- Carries compressed air from a turbocharger down beside an engine's sump and along it to a charge cooler.
- Datum: centre of the upper end, with x toward the cooler and z up.
- Upper end: a flexible hose, bore 108, overlaps by 40. Its axis points down and inward, 35° from vertical, toward +y.
- Lower end: at (1,065, 211, -302), axis along x, with a hose of bore 108 and an overlap of 40.
- A support is welded under the level run, its legs' outer faces at x 255 and 555.
- A ring of 2.5 wire, a separate part, is welded round the tube 7 from each end. The hose's clip sits behind it, so that the hose can't slip off.
- The sump's side lies at y 319, as far as x 305. From x 315 to 495 a mount reaches to y 116 on the other side.
- Air at 2.3 bar, hot from the compressor. End thrust is 2.1 kN, taken by the support.
- 60 a year.

The two end axes meet at a right angle, so one 90° bend joins them. I use steel tube of 108 x 4 in S235. It fits both hoses without reducers and can be welded to its support.

Pressure hardly matters: 0.23 x 100 / (2 x 4) = 3 N/mm². The wall is set by bending and welding. The centreline radius is 165, about 1.5 diameters, which needs a mandrel. The outside of the bend thins to about 4 x 165 / 219 = 3 mm.

A tighter bend would thin it more. This one leaves about 200 of straight tube at the upper end and 900 in the level run, so both hoses grip round, straight tube and the support lies clear of the bend. The level run lies between y 157 and 265, with 41 free toward the mount and 54 toward the sump.

CAD program (CadQuery, mm):

```python
"""Near charge pipe."""

import math
import cadquery as cq

ENGINE_X = 2570
OUTLET_X, OUTLET_Y = 95, -610
CHARGE_D, CHARGE_WALL, CHARGE_BEND, CHARGE_Y, CHARGE_SLANT, CHARGE_END_X = 108, 4, 165, 330, 35, 3730

angle = math.radians(CHARGE_SLANT)
slant = (0, math.sin(angle), -math.cos(angle))

# Lengths of the slanted leg and the level leg, up to their shared corner
slant_leg = (-OUTLET_Y - CHARGE_Y) / math.sin(angle) - 120
level_leg = CHARGE_END_X - (ENGINE_X + OUTLET_X)

# The route lies in the plane of the two legs: local x down the slant, local y along +X
route = (
    cq.Workplane(cq.Plane(origin=(0, 0, 0), xDir=slant, normal=(0, -math.cos(angle), -math.sin(angle))))
    .moveTo(0, 0)
    .lineTo(slant_leg - CHARGE_BEND, 0)
    .tangentArcPoint((slant_leg, CHARGE_BEND), relative=False)
    .lineTo(slant_leg, level_leg)
)

result = (
    cq.Workplane(cq.Plane(origin=(0, 0, 0), xDir=(1, 0, 0), normal=slant))
    .circle(CHARGE_D / 2)
    .circle(CHARGE_D / 2 - CHARGE_WALL)
    .sweep(route)
)
```
